Design the upper electronics shelf of an indoor robot, 30 a year. Datum: the robot's upright axis, x right, y rearward.

- Four posts, 16 mm square, stand at x ±122, y ±94. The shelf is lowered between them with its units on.
- It lies on two supports, with M4 nuts at x ±104, y ±121.
- The computer weighs 2.9 kg. Its flange covers y −192 to 8, with four M4 screws at x ±70, y −187 and 3. They go in from above, and nobody can hold a nut below.
- The control board, 160 × 88 mm, is centred at y 83, on M3 press-in standoffs (4.2 mm holes) at x ±56, y 59 and 107.
- Seventeen cables of 3 to 5 mm come up from below, between computer and board, in a row up to 140 mm wide. They need a rubber edge.

The covers leave room from y −240 to 155.

A flat sheet is enough, because the load is small. It is 3 mm aluminium, laser-cut, without a bend.

It is 224 mm wide, 2 mm clear of the posts on each side, so that it drops in with everything mounted. It runs from y −195 to 130, just past the computer's flange and the board.

The cables have the 31 mm between computer and board. A slot of 150 × 18 mm at y 24 leaves room for the rubber edge, which adds 2 mm all round.

The slot leaves only 74 mm of sheet, so I check it there. The computer sits far forward, and the rear support carries just 3.4 N of it. That gives 3.4 × 97 = 330 N mm at the slot, or 3 MPa.

Clinch nuts in 5.4 mm holes hold the computer's screws from above. The supports' screws pass through 4.5 mm holes.

The model, in CadQuery:

```python
"""Computer shelf."""

import cadquery as cq

POST = 16
POST_X = 122
ALU_T = 3
SHELF_FRONT = -195
SHELF_REAR = 130
SLOT_Y = 24
SLOT_SIZE = (150, 18)
SHELF_PLAY, SHELF_FIX = 2, (104, 121)  # a side, between the posts; the screws into the bearers
COMPUTER_AT = (0, -92)
COMPUTER_PITCH = (140, 190)
CONTROL_AT = (0, 83)
CONTROL_FIX = [(x, y) for x in (-56, 56) for y in (-24, 24)]
CLEAR = {3: 3.4, 4: 4.5, 5: 5.5, 6: 6.6, 12: 12.5}
CLINCH_HOLE = {3: 4.2, 4: 5.4, 5: 6.4, 6: 8.7}
STANDOFF_HOLE = 4.2

SHELF_W = 2 * (POST_X - SHELF_PLAY) - POST

result = (
    cq.Workplane("XY", origin=(0, (SHELF_FRONT + SHELF_REAR) / 2, -ALU_T))
    .rect(SHELF_W, SHELF_REAR - SHELF_FRONT)
    .extrude(ALU_T)
    .edges("|Z")
    .fillet(6)
    .faces(">Z")
    .workplane(origin=(0, 0, 0))
    .rarray(2 * SHELF_FIX[0], 2 * SHELF_FIX[1], 2, 2)
    .hole(CLEAR[4])
    .faces(">Z")
    .workplane(origin=(*COMPUTER_AT, 0))
    .rarray(*COMPUTER_PITCH, 2, 2)
    .hole(CLINCH_HOLE[4])
    .faces(">Z")
    .workplane(origin=(*CONTROL_AT, 0))
    .pushPoints(CONTROL_FIX)
    .hole(STANDOFF_HOLE)
    .faces(">Z")
    .workplane(origin=(0, SLOT_Y, 0))
    .slot2D(*SLOT_SIZE)
    .cutThruAll()
)
```
